- Lower half of a folding camera quadcopter, 200,000 a year. Datum: centre, z from the ground, camera toward −y.
- Top shell: 30.4 mm square seam at z 15.7; Ø2.9 posts with Ø1.1 pilots end at (±16, ±16, 12.2).
- Arm hubs: Ø8 on those axes, foot z 11.6, pressed down by 2.3 N. Two opposed teeth (0.5 tall, 40° flanks, radius 3.1–3.85, 36° from the arm) must press it against its stop on the diagonal, and hold it at 101°. Two leads leave beneath. A web 4.8 wide, foot z 11.6, runs out from each hub and swings from the diagonal to 112° (108° at −x, −y); the top shell stops it at both ends.
- Battery: 20.6 wide, top z 11.5; lugs 0.7 thick, 3.4 long, to x ±10.95 at y ±6.5. It lifts in, then slides 3.7 forward. Tooth 0.7 high, back y 13.6, x −4.8; thumb release. A tower 7.9 wide at x 3.6 stands on its rear end, front y 10.2, top z 15.2.
- Battery plug: 5.4 wide, x 3.6, back y 7.15.
- Flight board: underside z 16.4, holes at (±10.2, ±10.6).
- Video board: 21.2 wide, taped.
- Camera: 6 mm square, 2.7 deep, at the front wall. The lens surround's Ø7.4 neck passes through that wall, centred on the seam at x 0.
- Power switch: lever 1.3 wide with 1.5 travel, centred on x −4.8, underside z 15.5; it leaves through the rear wall above the battery's catch.

The battery decides the layout. It slides into a tunnel under a 1 mm deck, and its lugs rest on four ledges. The core reaches through windows in the deck to form them, so this injection-moulded ABS part needs no slide.

A tongue 5.4 mm wide and 12.1 mm long, cut free of the deck, drops over the battery's tooth. Lifting it 0.6 mm strains its root by about 1%, which ABS takes repeatedly.

Under each hub stands a ring with two pairs of notches. The open pair lies 2° past the stop, so the spring keeps the arm pressed against it. A sunk way lets the leads out toward the body. The post stands on a hump inside the ring, with a screw hole through it.

Two posts take the flight board's screws and two have pegs that locate it. A rib backs the battery plug against the push of the pack. Low walls hold the camera and guide the video board.

The model, in CadQuery:

```python
"""Lower body."""

import math
import cadquery as cq

PIVOT = 16  # the fold axes stand on a square of twice this
FOLD_CLICK = 101  # folded arm at rest, anticlockwise from the diagonal
FOLD_STOPS = (108, 112, 112, 112)  # squeezed against its stop; the front right pod stays 1 mm off the lens
WALL, ROOF, STOUT = 1, 0.9, 1.15  # usual wall, the floor under the leads' way, and walls that carry a load
PLAY = 0.1  # a side, between mouldings that move
DRAFT = 1
FINE_DRAFT = 0.6
SHUT_OFF = 3  # draft where the mould's halves pass each other
LIP_DRAFT = 5  # on short lips, which find their way by it
EDGE_ROUND = 0.4
LEAD_IN, LEAD_IN_DEEP = 0.2, 0.3  # chamfer of a peg or a bore
BURY = 0.3  # how far a rib or a notch runs on into its wall
HALF = 15.2  # half the width at the seam
BELLY = 10
SEAM = 15.7
INSIDE = HALF - WALL
FLOOR = BELLY + STOUT
SEAM_RIB, SEAM_RIB_T, SEAM_RIB_UP = 1.1, 0.75, 0.6  # they line the seam up and fence the leads off it
SEAM_RIBS = [*[(wall, along) for wall in (0, 180) for along in (-8.6, -4.2, 4.2, 8.6)], (270, -7.5), (270, 7.5)]  # wall and place along it
VENT_X, VENT_W = 12.85, 1.2  # air comes in and the lamps shine out through the belly
VENTS = [(-10.6, 2.2), (-6.4, 2.8), (0, 6.6), (6.4, 2.8), (10.6, 2.2)]  # middle and length
SKIRT_R = 5.5
SKIRT_STEP = 13
LOBE_R = 5.1
DRUM_R, DRUM_BORE = 4, 3
DRUM_FOOT = 11.6
CURB_R, CURB_TOP = 3.85, DRUM_FOOT - PLAY / 2
POST_FOOT, POST_R, HEAD_SEAT, HEAD_RECESS_R = 12.2, 1.45, 11.2, 1.5
SOCKET_RIM_R, SOCKET_RIM_TOP, SOCKET_RIM_ARC = 2.45, 12.7, (205, 445)  # the post's socket, open where the leads pass
WAY_FLOOR, WAY_W, WAY_OUT, WAY_ARC = BELLY + ROOF, 2.2, 4.4, (150, 200)  # the leads leave under the drum's rim
CLICK_LIFT, CLICK_RAMP, CLICK_TIP = 0.45, 40, 0.3  # the teeth's depth in the curb, their flanks' slope and their flat
CLICK_AT = 36
CLICK_BIAS = 2  # the open notches lie so far past the stop, so that the spring presses the arm against it
WEB_W = 4.8
SURROUND_NECK = 7.4
CAMERA_W = 6
CAMERA_L = 2.7
POCKET_RIB, POCKET_SIDE, POCKET_BACK = 1.2, 15.2, 13.7
PACK_HALF = 10.3
PACK_TOP = 11.5
LUG_OUT, LUG_T, LUG_Y, LUG_L = 10.95, 0.7, 6.5, 3.4  # four lugs that lie on ledges of the bay before the pins meet
BAY_LEAD = 0.35  # chamfers on the bay's mouth, the ledges and the lugs
LEDGE_WINDOW = (0.4, 0.3)  # the deck's window over each ledge is so much wider and longer
BAY_HALF, BAY_TOP, BAY_FRONT = LUG_OUT + PLAY, PACK_TOP + PLAY, -INSIDE
DECK = BAY_TOP + WALL
TONGUE_X, TONGUE_W, TONGUE_ROOT, TONGUE_TIP, TONGUE_GAP = -4.8, 5.4, 4, 16.1, 0.8
TONGUE_LIFT = 1  # until its horns meet the top shell
TOOTH_W, TOOTH_H, TOOTH_BACK, TOOTH_FLAT, TOOTH_RAMP = 2.4, 0.7, 13.6, 0.4, 35
TOWER_X = 3.6
TOWER_W = 7.9
TOWER_FRONT = 10.2
POWER_PLUG = (5.4, 3)
POWER_FACE = TOWER_FRONT + PLAY / 2
BOARD_T = 0.8
FLIGHT_Z = 16.4
MOUNT_X, MOUNT_Y = 10.2, 10.6  # the flight board lies on four posts: two take screws, two have pegs
BOARD_SCREWS, BOARD_PEGS = [(MOUNT_X, MOUNT_Y), (-MOUNT_X, -MOUNT_Y)], [(-MOUNT_X, MOUNT_Y), (MOUNT_X, -MOUNT_Y)]
BOSS_R = 1.5
PEG_POST_R = 1.1
PEG_D = 1.2
PEG_H = 1.1
GUIDE_L, GUIDE_Y = 4, -1.2
TAPE_T = 0.3
VIDEO_Z = DECK + TAPE_T
VIDEO_HALF = 10.6
POWER_PLUG_AT = (TOWER_X, POWER_FACE - PLAY - POWER_PLUG[1] / 2)
PLUG_RIB_TOP = 14.4  # backs the plug when the pack is pushed on
SWITCH_AT = (TONGUE_X, 11.7)
SWITCH_LEVER = (1.3, 2.5, 0.7)
SWITCH_TRAVEL = 1.5
SWITCH_ROOM = 0.3  # round its lever
SCREW_PILOT = 1.1
SCREW_CLEAR = 1.6


def lean(height, angle=DRAFT):
    """How far a drafted wall moves over a height."""
    return height * math.tan(math.radians(angle))


def spin(angle):
    """A turn about z."""
    return cq.Location((0, 0, 0), (0, 0, 1), angle)


def pivots():
    """The four fold axes, each with its x along the open arm."""
    return [spin(angle) * cq.Location((PIVOT * math.sqrt(2), 0, 0)) for angle in (225, 315, 45, 135)]


def placed(solid, places):
    """Copies of a solid at several places."""
    return cq.Workplane().newObject([solid.val().moved(place) for place in places])


def stacked(layers):
    """A loft through outlines (height, corners) whose facets are true planes."""
    rings = [[(x, y, z) for x, y in corners] for z, corners in layers]
    facets = [rings[0], rings[-1]]
    for low, high in zip(rings, rings[1:]):
        facets += [(low[k - 1], low[k], high[k], high[k - 1]) for k in range(len(low))]
    faces = [cq.Face.makeFromWires(cq.Wire.makePolygon([cq.Vector(*c) for c in corners], close=True)) for corners in facets]
    return cq.Workplane(obj=cq.Solid.makeSolid(cq.Shell.makeShell(faces)))


def block(xs, ys, zs, angle=0):
    """A block between limits, drafted so that it narrows from the first height to the second."""
    (x0, x1), (y0, y1) = sorted(xs), sorted(ys)
    layers = []
    for z, d in ((zs[0], 0), (zs[1], lean(abs(zs[1] - zs[0]), angle))):
        layers.append((z, [(x0 + d, y0 + d), (x1 - d, y0 + d), (x1 - d, y1 - d), (x0 + d, y1 - d)]))
    return stacked(layers)


def about(middle, width):
    return middle - width / 2, middle + width / 2


def turned(profile, start=0, arc=360):
    """A profile (radius, height) revolved about z."""
    solid = cq.Workplane("XZ").polyline(profile).close().revolve(arc, (0, 0, 0), (0, 1, 0))
    return solid.rotate((0, 0, 0), (0, 0, 1), start) if start else solid


def pin(radius, z0, z1, angle=FINE_DRAFT):
    """A round pin that narrows by the draft from z0 to z1."""
    return turned([(0, z0), (radius, z0), (radius - lean(abs(z1 - z0), angle), z1), (0, z1)])


def peg(radius, root, tip):
    """A straight peg with a chamfered tip."""
    shoulder = tip - math.copysign(LEAD_IN_DEEP, tip - root)
    return turned([(0, root), (radius, root), (radius, shoulder), (radius - LEAD_IN, tip), (0, tip)])


def seat(radius, mouth, floor):
    """A straight bore with a chamfered mouth."""
    shoulder = mouth + math.copysign(LEAD_IN_DEEP, floor - mouth)
    return turned([(0, mouth), (radius + LEAD_IN, mouth), (radius, shoulder), (radius, floor), (0, floor)])


def prism(x, corners, width):
    """An outline (y, z) drawn out evenly to both sides of its plane."""
    return cq.Workplane("YZ", origin=(x, 0, 0)).polyline(corners).close().extrude(width / 2, both=True)


def swing_gap(stop, flanks, reach):
    """The sector that an arm's web sweeps, from its flanks' offsets by height; they stay just clear of the web, which the top shell stops."""
    turn, half_turn = math.radians(stop), math.radians(stop / 2)
    layers = []
    for z, side in flanks:
        layers.append((z, [
            (-side / math.tan(half_turn), -side),
            (reach, -side),
            (reach, reach * math.tan(half_turn)),
            (reach * math.cos(turn) - side * math.sin(turn), reach * math.sin(turn) + side * math.cos(turn)),
        ]))
    return stacked(layers)


def lower_gaps(reach=7):
    flanks = [(z, WEB_W / 2 - 0.05 + lean(z - FLOOR, SHUT_OFF)) for z in (FLOOR, SEAM)]
    return cq.Workplane().newObject(
        [swing_gap(stop, flanks, reach).val().moved(place) for place, stop in zip(pivots(), FOLD_STOPS)])


def click_vee(radii, top, sunk=0):
    """A click's tooth, lying along x; sunk further, the notch that takes it."""
    tip, slope = CURB_TOP - CLICK_LIFT, math.tan(math.radians(CLICK_RAMP))
    halves = [(CLICK_TIP / 2 + (z - tip) / slope, z) for z in (tip - sunk, top)]
    return prism(sum(radii) / 2, [*halves, *[(-y, z) for y, z in halves[::-1]]], radii[1] - radii[0])


def lens_notch(reach=2 * WALL):
    """Seat of the lens surround, half in each shell."""
    return cq.Workplane("XZ", origin=(0, BURY - INSIDE, SEAM)).circle(SURROUND_NECK / 2 + PLAY / 2).extrude(reach)


def switch_notch(end, reach=0.5):
    """Room for the switch's lever, from the seam up or down to a height."""
    return block(about(SWITCH_AT[0], SWITCH_LEVER[0] + SWITCH_TRAVEL + 2 * SWITCH_ROOM), (INSIDE - BURY, HALF + reach), (SEAM, end), SHUT_OFF)


def lobe():
    """The black lobe under a drum, with the lower half of the skirt."""
    section = [(0, BELLY), (LOBE_R, BELLY), (LOBE_R + 0.04, SKIRT_STEP - 0.6), (SKIRT_R - 0.05, SKIRT_STEP), (SKIRT_R, SEAM), (0, SEAM)]
    return turned(section).faces("<Z").edges().fillet(EDGE_ROUND)


def battery_bay():
    return block(about(0, 2 * BAY_HALF), (BAY_FRONT, HALF + 1), (BELLY, BAY_TOP))


def rear_opening(reach=1):
    """Takes the battery's tower and the catch's tongue, and lets warm air out."""
    left, right = TONGUE_X - TONGUE_W / 2 - TONGUE_GAP, TOWER_X + TOWER_W / 2 + PLAY
    flare = lean(SEAM - BAY_TOP, SHUT_OFF)
    return block((left - flare, right + flare), (TOWER_FRONT - 0.4, HALF + reach), (SEAM, BAY_TOP), SHUT_OFF)


def ledges():
    """Limits in x and y of the four ledges under the battery's lugs."""
    return [((sx * (PACK_HALF + PLAY), sx * BAY_HALF), about(sy * LUG_Y, LUG_L)) for sx in (-1, 1) for sy in (-1, 1)]


def ledge(xs, ys):
    """It leads the pack in from below, and its lug in from the rear."""
    (x0, x1), (y0, y1), top = xs, ys, PACK_TOP - LUG_T - PLAY
    lead = math.copysign(BAY_LEAD, x0)
    rows = ((BELLY, x0 + lead, y1), (top - BAY_LEAD, x0, y1), (top, x0, y1 - BAY_LEAD))
    return stacked([(z, [(x, y0), (x1 + lead, y0), (x1 + lead, y), (x, y)]) for z, x, y in rows])


def tongue():
    """The battery's catch: its eye drops over the tooth, and its tip stands out for a thumb."""
    across, pad_top = about(TONGUE_X, TONGUE_W), SEAM - TONGUE_LIFT
    side = [(TONGUE_ROOT, BAY_TOP), (TONGUE_TIP - LEAD_IN, BAY_TOP), (TONGUE_TIP, BAY_TOP + LEAD_IN), (TONGUE_TIP, DECK), (TONGUE_ROOT, DECK)]
    eye = (TOOTH_BACK - TOOTH_FLAT - TOOTH_H / math.tan(math.radians(TOOTH_RAMP)) - 2 * PLAY, TOOTH_BACK + PLAY)
    return (
        prism(TONGUE_X, side, TONGUE_W)
        .union(block(across, (HALF - WALL, HALF), (DECK, pad_top), DRAFT))
        .cut(switch_notch(pad_top - 2 * SWITCH_ROOM))
        .cut(block(about(TONGUE_X, TOOTH_W + 3 * PLAY), eye, (BAY_TOP, DECK)))
    )


def pivot_seat():
    """The hump that a post stands on, with the rim of the post's socket."""
    hump = [(0, WAY_FLOOR), (HEAD_RECESS_R + 0.8, WAY_FLOOR), (HEAD_RECESS_R + 0.78, CURB_TOP), (POST_R + 0.3, POST_FOOT), (0, POST_FOOT)]
    rim = [(0, FLOOR), (SOCKET_RIM_R, FLOOR), (SOCKET_RIM_R - 0.02, SOCKET_RIM_TOP), (0, SOCKET_RIM_TOP)]
    return (
        turned(hump)
        .union(turned(rim, SOCKET_RIM_ARC[0], SOCKET_RIM_ARC[1] - SOCKET_RIM_ARC[0]))
        .cut(seat(POST_R + PLAY, SOCKET_RIM_TOP, POST_FOOT))
    )


def make_lower_body():
    bore = DRUM_R + PLAY
    wider, longer = LEDGE_WINDOW
    (plug_x, plug_y), (plug_w, plug_l) = POWER_PLUG_AT, POWER_PLUG
    plug_back = plug_y - plug_l / 2 - PLAY
    body = (
        block(about(0, 2 * HALF), about(0, 2 * HALF), (SEAM, BELLY), DRAFT)
        .faces("<Z").edges("|Y").fillet(EDGE_ROUND)
        .union(placed(lobe(), pivots()))
        .cut(block(about(0, 2 * (HALF - STOUT)), about(0, 2 * INSIDE), (SEAM, FLOOR), DRAFT))
    )
    # Battery tunnel, open to the rear, with its ledges and its catch
    body = (
        body.union(block(about(0, 2 * (BAY_HALF + WALL)), about(0, 2 * INSIDE + WALL), (FLOOR, DECK), DRAFT))
        .cut(battery_bay())
        .cut(block(about(0, 2 * (BAY_HALF + BAY_LEAD)), (BAY_FRONT - BAY_LEAD, HALF + 1), (BELLY, BELLY + BAY_LEAD), 45))
        .cut(rear_opening())
    )
    for (x0, x1), (y0, y1) in ledges():
        body = body.union(ledge((x0, x1), (y0, y1)))
        body = body.cut(block((x0 - math.copysign(wider, x0), x1), (y0 - longer, y1 + longer), (BAY_TOP, DECK)))
    slots = (
        cq.Workplane(origin=(TONGUE_X, (TONGUE_ROOT + TOWER_FRONT) / 2, BAY_TOP))
        .rarray(TONGUE_W + TONGUE_GAP, 1, 2, 1)
        .rect(TONGUE_GAP, TOWER_FRONT - TONGUE_ROOT)
        .extrude(WALL)
        .edges("|Z").edges("<Y").fillet(LEAD_IN_DEEP)
    )
    body = body.cut(slots).union(tongue())
    # The battery plug stands in a pocket of the deck, with a rib at its back
    plug_rib = [(plug_back, DECK), (plug_back, PLUG_RIB_TOP - LEAD_IN_DEEP), (plug_back - LEAD_IN, PLUG_RIB_TOP),
                (plug_back - STOUT, PLUG_RIB_TOP), (plug_back - STOUT - PLAY, DECK)]
    body = (
        body.cut(block(about(plug_x, plug_w + 3 * PLAY), (plug_back, TOWER_FRONT), (BAY_TOP, DECK)))
        .union(prism(plug_x, plug_rib, plug_w))
    )
    # Pivots: swing gap, drum pocket, curb, the leads' way, the click's notches and the screw's recess
    way = [(0, WAY_FLOOR), (DRUM_BORE, WAY_FLOOR), (DRUM_BORE, CURB_TOP), (0, CURB_TOP)]
    body = (
        body.cut(lower_gaps())
        .cut(placed(pin(bore + 0.03, SEAM, CURB_TOP), pivots()))
        .union(placed(pin(CURB_R, FLOOR, CURB_TOP, 0), pivots()))
        .cut(placed(block((-WAY_OUT, 0), about(0, WAY_W), (CURB_TOP, WAY_FLOOR), SHUT_OFF), pivots()))
        .cut(placed(turned(way, WAY_ARC[0], WAY_ARC[1] - WAY_ARC[0]), pivots()))
    )
    for fold in (-CLICK_BIAS, FOLD_CLICK):
        clicks = [pivot * spin(CLICK_AT + fold + side) for pivot in pivots() for side in (0, 180)]
        body = body.cut(placed(click_vee((DRUM_BORE - PLAY, DRUM_R), CURB_TOP, PLAY), clicks))
    body = (
        body.union(placed(pivot_seat(), pivots()))
        .cut(placed(pin(HEAD_RECESS_R, BELLY, HEAD_SEAT, SHUT_OFF), pivots()))
        .cut(placed(pin(SCREW_CLEAR / 2, HEAD_SEAT, POST_FOOT, 0), pivots()))
    )
    # Posts of the flight board
    screws = [cq.Location((x, y, 0)) for x, y in BOARD_SCREWS]
    pegs = [cq.Location((x, y, 0)) for x, y in BOARD_PEGS]
    body = (
        body.union(placed(pin(BOSS_R, DECK, FLIGHT_Z), screws))
        .cut(placed(pin(SCREW_PILOT / 2, FLIGHT_Z, DECK), screws))
        .union(placed(pin(PEG_POST_R, DECK, FLIGHT_Z), pegs))
        .union(placed(peg(PEG_D / 2, FLIGHT_Z, FLIGHT_Z + PEG_H), pegs))
    )
    # Camera pocket, guides of the video board, ribs along the seam, and vents
    back = CAMERA_L + PLAY - INSIDE
    cheek = CAMERA_W / 2 + PLAY / 2
    for way in (-1, 1):
        body = body.union(block((way * cheek, way * (cheek + POCKET_RIB)), (-INSIDE - BURY, back + POCKET_RIB), (DECK, POCKET_SIDE), FINE_DRAFT))
        body = body.union(block((way * (VIDEO_HALF + PLAY), way * (VIDEO_HALF + PLAY + WALL)), about(GUIDE_Y, GUIDE_L), (DECK, VIDEO_Z + BOARD_T), DRAFT))
    body = body.union(block(about(0, CAMERA_W + POCKET_RIB), (back, back + POCKET_RIB), (DECK, POCKET_BACK), FINE_DRAFT))
    face = INSIDE - SEAM_RIB_T
    for wall, along in SEAM_RIBS:
        rib = block((face - PLAY, INSIDE + BURY), about(along, SEAM_RIB + PLAY), (FLOOR if wall % 180 == 0 else DECK, SEAM), FINE_DRAFT)
        lip = block((face, INSIDE - PLAY / 2), about(along, SEAM_RIB), (SEAM, SEAM + SEAM_RIB_UP), 2 * LIP_DRAFT)
        body = body.union(placed(rib, [spin(wall)])).union(placed(lip, [spin(wall)]))
    for y, length in VENTS:
        body = body.cut(
            cq.Workplane(origin=(0, 0, BELLY))
            .pushPoints([(-VENT_X, y), (VENT_X, y)])
            .slot2D(length, VENT_W, 90)
            .extrude(STOUT)
        )
    return body.cut(lens_notch())


result = make_lower_body()
```
